Design the fixed block that ends a robot turret's swing, one per robot and 300 a year. It stands on a cast-iron base, centred 199 mm from the turning axis, in a pocket whose floor is the height datum and whose walls are 5 high. Two M10 screws come up through the floor, 14 either side of the centreline.

The turret's lug is 32 thick and reaches a radius of 198; its flanks pass between 28 and 43 above the datum. The turret works to 165° each way from the opposite side and must be caught within 3° more. The drive can then push with 6.3 kN, from either side. A polyurethane pad, 7 thick and 18 high, will be bonded to each side to soften the blow, and must be replaceable.

The block must take 6.3 kN from both sides without moving. C45 flat bar, milled in two set-ups, is strong enough and needs no tooling.

It is 32 × 54 and 39 high. Including the pads, the 54 mm width meets the lug about 2° past 165°. Each pad lies in a rebate 7 deep and 18 high, open at the top and sides; its lower ledge carries the pad and keeps it from being pushed down. The steel left between the rebates is 40 thick, and the blow bends it to only about 10 MPa.

Two M10 threads run 18 deep from below. At 25 kN each, with friction of 0.15, the screws hold 7.5 kN sideways; the pocket's wall backs them up. The top edges toward and away from the turning axis have a 2 mm chamfer. Tumbling removes burrs, and paint protects the steel.

The model, in OpenSCAD:

```openscad
// Stop buffer. The origin is on the turret's turning axis, with x toward the block and z up; the pocket's floor is at z = 233.

$fn = 96;
eps = 0.01;

PITCH = 1.5;  // M10

BOX_TOP = 238;
BUFFER_AT = 199;
BUFFER = [32, 54, 34];
BUFFER_PAD = [7, 18];  // pads: thick, high
BUFFER_SUNK = 5;  // the pocket's depth
BUFFER_RADIUS = 4;
BUFFER_FLOOR = BOX_TOP - BUFFER_SUNK;
BUFFER_TOP = BOX_TOP + BUFFER[2];
BUFFER_CHAMFER = 2;
BUFFER_TAPS = [for (y = [-14, 14]) [BUFFER_AT, y, BUFFER_FLOOR]];
TAP_D = 10;
TAP_DEPTH = 18;
PAD_BACK = BUFFER[1] / 2 - BUFFER_PAD[0];
PAD_BOTTOM = BUFFER_TOP - BUFFER_PAD[1];


module buffer_block() {
    r = BUFFER_RADIUS;
    straight = BUFFER_TOP - BUFFER_CHAMFER - BUFFER_FLOOR;
    hull()
        for (x = [-1, 1], y = [-1, 1])
            translate([BUFFER_AT + x * (BUFFER[0] / 2 - r), y * (BUFFER[1] / 2 - r), BUFFER_FLOOR]) {
                cylinder(r = r, h = straight);
                translate([0, 0, straight])
                    cylinder(r1 = r, r2 = r - BUFFER_CHAMFER, h = BUFFER_CHAMFER);
            }
}


module pad_room() {
    translate([BUFFER_AT - 20, PAD_BACK, PAD_BOTTOM])
        cube([40, BUFFER[1] - PAD_BACK, BUFFER_PAD[1] + eps]);
}


// A tapped hole that goes up from the origin, with the drill's run-out and tip.
module tapped_hole(d, pitch, depth) {
    core = (d - pitch) / 2;
    drilled = depth + 3 * pitch;
    rotate_extrude()
        polygon([
            [0, -eps],
            [d / 2, -eps],
            [d / 2, depth],
            [core, depth],
            [core, drilled],
            [0, drilled + core * tan(20)]
        ]);
}


difference() {
    buffer_block();
    for (side = [0, 1])
        mirror([0, side, 0])
            pad_room();
    for (at = BUFFER_TAPS)
        translate(at)
            tapped_hole(TAP_D, PITCH, TAP_DEPTH);
}
```
